Design the right side of a welded electrical cabinet that carries a machine column on its roof. Measure y back from the cabinet's front face and z up from its underside.

- It fits between a front sheet ending at y 1.9 and a back sheet starting at y 577, and between the floor's top at z 3 and the roof's underside at z 525.5.
- A door frame sheet meets its inner face at y 18, and a bulkhead at y 282.
- A filtered vent for a 120 mm fan sits at y 150, z 190: air opening 114 mm, four M4 screws on a 105 mm square, fitted from outside with no access behind.
- A mains isolator sits at y 500, z 485: 6 mm shaft, four M4 screws on a 48 mm square.
- The roof presses down with up to 2 kN.
- The air holds oil mist. One per machine, 60 a year.

Everything this wall needs lies in one plane, so it is a flat DC01 sheet, laser cut with all its holes and without bends. It measures 575 by 522 mm and fills the space between front, back, floor and roof, so each edge can be welded.

The sheet is 1.9 mm thick. Under 2 kN the mean stress is only 2,000 / (575 × 1.9) = 1.8 MPa. Buckling matters more, and the welds at the front, the back and the bulkhead hold the sheet flat.

The vent opening is 114 mm. Its four screw holes are 5.4 mm, for pressed-in M4 nuts, because nobody can hold a loose nut behind them. The isolator gets a 13 mm hole, with ample room round its shaft, and four plain 4.5 mm holes. Powder coat follows welding.

The part in FreeCAD (millimetres):

```python
"""Right wall."""

import FreeCAD as App
import Part
from FreeCAD import Vector

G14 = 1.9
G11 = 3.04
P10 = 9.53
CLEAR = {3: 3.4, 4: 4.5, 5: 5.5, 6: 6.6, 8: 9, 10: 11}
CLINCH = {3: (4.2, 6.3, 1.5), 4: (5.4, 7.9, 2), 5: (6.4, 8.7, 2), 6: (8.7, 11, 4)}  # clinch nuts: hole, body and height


def grid(us, vs):
    return [(u, v) for u in us for v in vs]


def pair(half, middle=0):
    return (middle - half, middle + half)


CAB_H = 535
CAB_D = 580
FAN_SCREWS = grid(pair(52.5), pair(52.5))
ISOLATOR_AT, ISOLATOR_SCREWS = (500, 485), grid(pair(24), pair(24))
VENT_AT = (150, 190)
VENT_D = 114


def shifted(points, by):
    return [(u + by[0], v + by[1]) for u, v in points]


def bore(points, d, depth):
    return [Part.makeCylinder(d / 2, depth, Vector(-depth, y, z), Vector(1, 0, 0)) for y, z in points]


def clear(points, m, depth):
    return bore(points, CLEAR[m], depth)


VENT_SCREWS = shifted(FAN_SCREWS, VENT_AT)


def cabinet_wall():
    wall = Part.makeBox(G14, CAB_D - G11 - G14, CAB_H - P10 - G11, Vector(-G14, G14, G11))
    holes = bore([VENT_AT], VENT_D, G14)
    holes += bore(VENT_SCREWS, CLINCH[4][0], G14)
    return wall.cut(holes)


part = cabinet_wall()
part = part.cut(
    bore([ISOLATOR_AT], 13, G14)
    + clear(shifted(ISOLATOR_SCREWS, ISOLATOR_AT), 4, G14)
)

result = part
Part.show(result)
```
